A robot cart's electronics sit in a box that is built and tested on the bench and then hung under the lowest shelf, and it needs a cover against dust and drips, 100 a year. The box is 290 mm long with 21 mm flanges turned out at front and rear; from its middle the flanges have M4 threads at 157 mm fore and aft and 125 to each side, and 5.5 mm holes at 157 and 195, through which M5 screws hang the box on two rails, with the cover clamped between. The side walls added later leave 410 mm between them, leads inside come within 4 mm of the flanges' level, and the shelf's underside is 6.9 mm above the rails' undersides and sags by up to 2.2 mm.

There is little height above or below, so the lid is a flat sheet with no folded edge. It carries only itself: 1.5 mm of 5052 on the box's 290 mm span sags by 0.2 mm, well clear of the leads.

It measures 332 x 409.4 mm, which covers both flanges and leaves 0.3 mm to each side wall. Four 4.5 mm holes take M4 screws that close the box on the bench, so it travels to the cart as a tested unit. Their button heads stand 2.2 mm high, under a shelf that never comes nearer than 4.7 mm. Four 5.5 mm holes let the screws that hang the box clamp the lid as well.

Outline and holes are laser-cut in one pass, and the sheet is powder coated.

CAD program (build123d, mm):

```python
"""Box lid."""

from build123d import *

POST = 40
RAIL = 20
SHORT = 350
PY = (SHORT + POST) / 2
CLEAR = {2.5: 2.9, 3: 3.4, 4: 4.5, 5: 5.5, 6: 6.6, 8: 9}
BOX_L = 290
BOX_W = 2 * PY + RAIL
LID_T = 1.5
BOX_FLANGE, BOX_HOLE_X, LID_SCREW_Y = 21, 157, 125
CORNERS = [(-1, -1), (-1, 1), (1, -1), (1, 1)]


def around(at, pitch):
    return [(at[0] + sx * pitch[0] / 2, at[1] + sy * pitch[1] / 2) for sx, sy in CORNERS]


BOX_SCREWS = around((0, 0), (2 * BOX_HOLE_X, 2 * PY))
LID_SCREWS = around((0, 0), (2 * BOX_HOLE_X, 2 * LID_SCREW_Y))
WALL_W = BOX_W - 0.6

with BuildPart() as lid:
    with BuildSketch():
        RectangleRounded(BOX_L + 2 * BOX_FLANGE, WALL_W, 2)
        for points, d in ((BOX_SCREWS, CLEAR[5]), (LID_SCREWS, CLEAR[4])):
            with Locations(*points):
                Circle(d / 2, mode=Mode.SUBTRACT)
    extrude(amount=LID_T)

result = lid.part
```
